Ends a drone's arm, with the motor beneath and its controller inside. Datum: motor axis at the tube axis's height; x outward; mm.
- Tube: 30 h9, from −x, ending at x = −55; underneath, a 3.55 hole at x = −81 for an M5 dog-point screw. Cap screws, M4: x = −81 ± 12, y = ±22.
- Leads: 18 mm sealing insert.
- Motor: face at z = −19, spigot 32 × 3 with a sealed bearing, four M4 on a 44 circle, on the axes. Shaft end: z = −14.5. Rotor: from z = −20 down.
- Phase pins in 7 mm seals: (30, ±17), (34.5, 0).
- Board: 84 across, underside z = −10, on 4 mm spacers; M3 at (0, ±37), (−37, 0), (37, 9). Cooled through a 0.8 pad, x 7 to 23, y ±33.
- Lid: z = 19.8, M3 on an 86 circle at 45°; 1 mm gasket, pressed to 0.8.
- 226 N up, 9 N·m; dust.
- 1,200 a year.

One piece has to be bracket, case and heat sink, so it is milled from solid 6061-T6, which conducts well and needs no casting tool.

The pot is 96 mm across and 38 mm high, with a 3 mm wall and a 5 mm floor. A bed rises from the floor to z = −10.8, just 0.8 mm under the board. Through a 6 W/mK pad of about 1,000 mm², that is 0.13 K/W. Wells in the bed clear the phase pins and one motor screw. The rest of the floor stays low for parts under the board.

A 53 mm wide neck leads to a 44 mm half-round cradle, tapped for the cap and the dog screw. The tube's end enters a full round pilot by 4 mm.

The 32 mm spigot bore breaks into the low part of the pocket, which gives the shaft's end room. The spigot and its sealed bearing close it. Four 0.8 mm stops at the lid screws set the gasket's squeeze.

CAD program (CadQuery, mm):

```python
"""Pod housing."""

import math
import cadquery as cq

TUBE_D = 30
PITCH = {3: 0.5, 4: 0.7, 5: 0.8, 8: 1.25}
CLEAR = {3: 3.4, 4: 4.5, 5: 5.5}
LEAD_IN = 0.5
SLIT = 1  # between the halves of every tube clamp, so that the screws squeeze the tube
CRADLE_L, SHELL_D, FLANGE_W = 44, 38, 53
CRADLE_T = 8
CRADLE_BLEND = 8.5
CAP_SCREW_DX, CAP_SCREW_Y = 24, 22
WAIST_R, WAIST_Y, EAR_R = 9, 19.5, 7
PILOT_L, CABLE_BORE = 4, 18  # a tube's chamfered end, h9, goes so far into an H8 pilot
KEY_D = 5
POD_D, POD_TOP, POD_BOTTOM, POD_WALL, POD_FLOOR = 96, 19, -19, 3, -14
POD_NECK, POD_BLEND = 59, 8.5
LID_SCREW_R, LID_BOSS_R, POCKET_BLEND, LID_THREAD = 43, 4.5, 6.5, 8
GASKET_SET = 0.8
LID_STOP_D = 5
LID_Z = POD_TOP + GASKET_SET
SPIGOT_D = 32
CARRIER_SCREW_R = 22
SPIGOT_DEPTH = 5.5
ESC_LIFT = 4
ESC_SCREWS = [(0, 37), (0, -37), (-37, 0), (37, 9)]
PHASE_HOLES, PHASE_HOLE_D = [(30, -17), (34.5, 0), (30, 17)], 7
HEAT_PAD_X = 15
HEAT_PAD_W = 16
HEAT_PAD_SET = 0.8
WELL_L, WELL_W, SCREW_WELL_D = 50, 18, 11  # in the bed, for the phase pins and for one of the motor's screws
BED_Z = POD_FLOOR + ESC_LIFT - HEAT_PAD_SET
SIDES = (1, -1)


def turned(x, y, angle):
    c, s = math.cos(math.radians(angle)), math.sin(math.radians(angle))
    return x * c - y * s, x * s + y * c


def circle_of(radius, count, start=0):
    return [turned(radius, 0, start + 360 * k / count) for k in range(count)]


def corners(x, y):
    return [(sx * x, sy * y) for sx in SIDES for sy in SIDES]


CAP_SCREWS = corners(CAP_SCREW_DX / 2, CAP_SCREW_Y)
LID_SCREWS = circle_of(LID_SCREW_R, 4, 45)
CARRIER_SCREWS = circle_of(CARRIER_SCREW_R, 4)


def level(z, x=0):
    return cq.Workplane("XY", origin=(x, 0, z))


def spun(outline):
    """A body of revolution about z from its (radius, height) outline."""
    return cq.Workplane("XZ").polyline(outline).close().revolve(360, (0, 0, 0), (0, 1, 0))


def placed(tool, points, z):
    """Copies of a tool at the points, with its z = 0 at height z."""
    return level(z).pushPoints(points).eachpoint(lambda loc: tool.val().moved(loc), True)


def drilled_depth(d, thread):
    return thread + 3 * PITCH[d]


def tapped(d, thread):
    """A blind tapped hole from z = 0 down: the thread, the core hole beyond it and the drill's point."""
    core, depth = (d - PITCH[d]) / 2, drilled_depth(d, thread)
    return spun([(0, 0), (d / 2, 0), (d / 2, -thread), (core, -thread), (core, -depth), (0, -depth - core * math.tan(math.radians(20)))])


def bore(d, depth):
    """A flat-bottomed bore from z = 0 down, with its lead-in."""
    return spun([(0, 0), (d / 2 + LEAD_IN, 0), (d / 2, -LEAD_IN), (d / 2, -depth), (0, -depth)])


def countersunk(d, depth):
    """A clearance hole from z = 0 down for an ISO 10642 head."""
    head = 1.12 * d
    return spun([(0, 0), (head, 0), (CLEAR[d] / 2, CLEAR[d] / 2 - head), (CLEAR[d] / 2, -depth), (0, -depth)])


def flange_plan(length):
    """The screw flanges seen from above, from x = 0 to their rounded free end, waisted between the screws."""
    waists = (
        level(0, length / 2)
        .pushPoints(circle_of(WAIST_Y + WAIST_R, 2, 90))
        .circle(WAIST_R)
        .extrude(SHELL_D, both=True)
    )
    return (
        level(0, length / 2)
        .rect(length, FLANGE_W)
        .extrude(SHELL_D, both=True)
        .edges("|Z and >X")
        .fillet(EAR_R)
        .cut(waists)
    )


def half_shell(length, flange, blend):
    """Half a sleeve with its two flanges."""
    centered = (False, True, False)
    return (
        cq.Workplane("YZ")
        .circle(SHELL_D / 2)
        .extrude(length)
        .union(level(-SLIT / 2 - flange).box(length, FLANGE_W, flange, centered=centered))
        .cut(level(-SLIT / 2).box(length, 2 * FLANGE_W, SHELL_D, centered=centered))
        .edges("|X")
        .filter(lambda e: abs(e.Center().z + SLIT / 2 + flange) < 0.01 and abs(e.Center().y) < SHELL_D / 2)
        .fillet(blend)
        .cut(cq.Workplane("YZ").circle(TUBE_D / 2).extrude(length))
    )


def cradle():
    """The lower half of a tube clamp, from x = 0 toward +x."""
    return (
        half_shell(CRADLE_L, CRADLE_T, CRADLE_BLEND)
        .intersect(flange_plan(CRADLE_L))
        .copyWorkplane(level(0, CRADLE_L / 2))
        .pushPoints([(0, 0)])
        .hole(KEY_D)
        .pushPoints(CAP_SCREWS)
        .hole(4)
    )


def tube_way(d, length):
    """The tube's pilot and the cable bore behind it, from x = 0 toward +x."""
    pilot = cq.Workplane("YZ").circle(TUBE_D / 2).extrude(PILOT_L)
    return pilot.union(cq.Workplane("YZ").circle(d / 2).extrude(length))


def pod_pocket(floor):
    depth = POD_TOP - floor
    return (
        level(floor)
        .circle(POD_D / 2 - POD_WALL)
        .extrude(depth)
        .cut(level(floor).pushPoints(LID_SCREWS).circle(LID_BOSS_R).extrude(depth))
        .edges("|Z")
        .filter(
            lambda e: abs(e.Center().y) > 1
            and math.hypot(e.Center().x, e.Center().y) > POD_D / 2 - POD_WALL - 0.01
        )
        .fillet(POCKET_BLEND)
    )


def pod_sump():
    """The deep part of the pocket, under the controller's small parts."""
    bed = level(POD_FLOOR, HEAT_PAD_X - HEAT_PAD_W / 2).box(
        POD_D, POD_D, POD_TOP - POD_FLOOR, centered=(False, True, False)
    )
    return pod_pocket(POD_FLOOR).cut(bed).edges("|Z and >X").fillet(POCKET_BLEND)


def phase_well():
    return (
        level(POD_FLOOR, HEAT_PAD_X + (HEAT_PAD_W + WELL_W) / 2)
        .slot2D(WELL_L, WELL_W, 90)
        .extrude(POD_TOP - POD_FLOOR)
    )


pod = (
    level(POD_BOTTOM)
    .circle(POD_D / 2)
    .extrude(POD_TOP - POD_BOTTOM)
    .union(
        level(POD_BOTTOM, -POD_NECK).box(
            POD_NECK, FLANGE_W, POD_TOP - POD_BOTTOM, centered=(False, True, False)
        )
    )
    .edges("|Z")
    .filter(lambda e: -POD_D / 2 < e.Center().x < 0)
    .fillet(POD_BLEND)
)
pod = pod.cut(pod_pocket(BED_Z)).cut(pod_sump()).cut(phase_well())
pod = pod.cut(
    level(POD_FLOOR).pushPoints(CARRIER_SCREWS[:1]).circle(SCREW_WELL_D / 2).extrude(BED_Z - POD_FLOOR)
)

pod = pod.union(cradle().rotate((0, 0, 0), (0, 0, 1), 180).translate((-POD_NECK, 0, 0)))
pod = pod.cut(tube_way(CABLE_BORE, POD_NECK / 2).translate((-POD_NECK, 0, 0)))

pod = pod.cut(bore(SPIGOT_D, SPIGOT_DEPTH).rotate((0, 0, 0), (1, 0, 0), 180).translate((0, 0, POD_BOTTOM)))
pod = pod.cut(placed(countersunk(4, POD_FLOOR - POD_BOTTOM), CARRIER_SCREWS, POD_FLOOR))

pod = pod.union(level(POD_TOP).pushPoints(LID_SCREWS).circle(LID_STOP_D / 2).extrude(GASKET_SET))
pod = pod.cut(placed(tapped(3, LID_THREAD), LID_SCREWS, LID_Z))

result = (
    pod.copyWorkplane(level(LID_Z))
    .pushPoints(PHASE_HOLES)
    .hole(PHASE_HOLE_D)
    .pushPoints(ESC_SCREWS)
    .hole(3)
)
```
